The floor roller of a robot vacuum cleaner is built on this part. It turns at 1,000 rpm with up to 0.2 N m, its axis 19 mm above the floor, and is 152 mm long between two end caps. Each cap has a plug 12.06 mm across and 10 mm long, tapering by 0.5 degrees, with a cross key 13.7 × 2.2 mm and 7 mm long. Bristle tufts will be stapled into round holes 2 mm wide and 3 mm deep. Three rubber blades will be moulded onto the outside, each on a strip 22 degrees wide. Two fixed wires cross below, 27 mm to each side of the middle, and come within 12.2 mm of the axis. Bristles should touch the floor through nearly the whole turn. It meets hair, grit and damp dust. Yearly need: 100,000.

I choose ABS, which moulds accurately and drills cleanly for tufting. The body is 20 mm across. Three rows twist by 108 degrees over the length. The tufts span 147 mm of it, so together they cover about 315 degrees of the turn. Three low ridges follow each row and rise 0.7 mm, still 1.5 mm clear of the wires.

Each row has three lengths of 13 holes at 3.6 mm, 117 holes in all. The breaks between the lengths let the wires pass.

A solid bar this thick would sink, so a core from each end leaves a tapered bore, 12 mm at the mouth, and a 2 mm partition in the middle. Near the ends about 1 mm of plastic stays under the full width of a tuft hole, and 0.4 mm under the drill's point. The keyways, 14 × 2.4 mm and 8 mm deep, lie 30 degrees from the nearest row so that they miss the holes. The spiral ridges need four mould jaws; the holes are drilled afterwards by the tufting machine.

CAD program (CadQuery, mm):

```python
"""Roller core, drawn standing on end: z is the roller's axis, and z = 0 its middle."""

import math
import cadquery as cq

CORE_R = 10
CORE_L = 152
TWIST = -108
ROW_ANGLE = -72
CORE_BORE = 10.6
TUFT_HOLE, TUFT_DEPTH, TUFT_PITCH, ROW_TUFTS, ROW_PLACES = 2, 3, 3.6, 13, (-52, 0, 52)  # each row has three lengths, parted where the two fixed wires cross


def tan(angle):
    return math.tan(math.radians(angle))


def polar(r, angle):
    return r * math.cos(math.radians(angle)), r * math.sin(math.radians(angle))


ROWS = 3
RIDGES = (22, 46, 70)
KEY_ANGLES = {way: ROW_ANGLE + way * TWIST / 2 + 90 for way in (1, -1)}  # the keyways lie between the rows


def along_row(z, angle):
    return cq.Location(cq.Vector(0, 0, z), cq.Vector(0, 0, 1), angle + TWIST * z / CORE_L)


def core_skin():
    """The core's outside: a cylinder with spiral ridges."""
    part = cq.Workplane("XY").cylinder(CORE_L, CORE_R)
    for k in range(ROWS):
        for ridge in RIDGES:
            a = ROW_ANGLE + 360 * k / ROWS + ridge - TWIST / 2
            part = part.union(
                cq.Workplane("XY", origin=(0, 0, -CORE_L / 2))
                .moveTo(*polar(CORE_R - 0.2, a - 10.8))
                .threePointArc(polar(CORE_R + 0.7, a), polar(CORE_R - 0.2, a + 10.8))
                .lineTo(*polar(CORE_R - 1, a))
                .close()
                .twistExtrude(CORE_L, TWIST)
            )
    return part


def core_blank():
    part = core_skin()
    bore_r, bore_depth = (CORE_BORE + 1.4) / 2, CORE_L / 2 - 1
    for way in (1, -1):
        end, inward = cq.Vector(0, 0, way * CORE_L / 2), cq.Vector(0, 0, -way)
        part = part.cut(cq.Solid.makeCone(bore_r, bore_r - bore_depth * tan(0.5), bore_depth, end, inward))
        keyway = (
            cq.Workplane(cq.Plane(origin=end, xDir=(*polar(1, KEY_ANGLES[way]), 0), normal=inward))
            .rect(CORE_BORE + 3.4, 2.4)
            .extrude(8, taper=0.5)
        )
        part = part.cut(keyway)
    return part


r, bottom = TUFT_HOLE / 2, CORE_R - TUFT_DEPTH
hole = (
    cq.Workplane("XY")
    .polyline([(bottom - r / tan(59), 0), (bottom, r), (CORE_R + 1, r), (CORE_R + 1, 0)])
    .close()
    .revolve(360, (0, 0, 0), (1, 0, 0))
    .solids()
    .val()
)
holes = [
    hole.moved(along_row(z + TUFT_PITCH * (n - (ROW_TUFTS - 1) / 2), ROW_ANGLE + 360 * k / ROWS))
    for k in range(ROWS)
    for z in ROW_PLACES
    for n in range(ROW_TUFTS)
]

result = core_blank().cut(cq.Compound.makeCompound(holes))
```
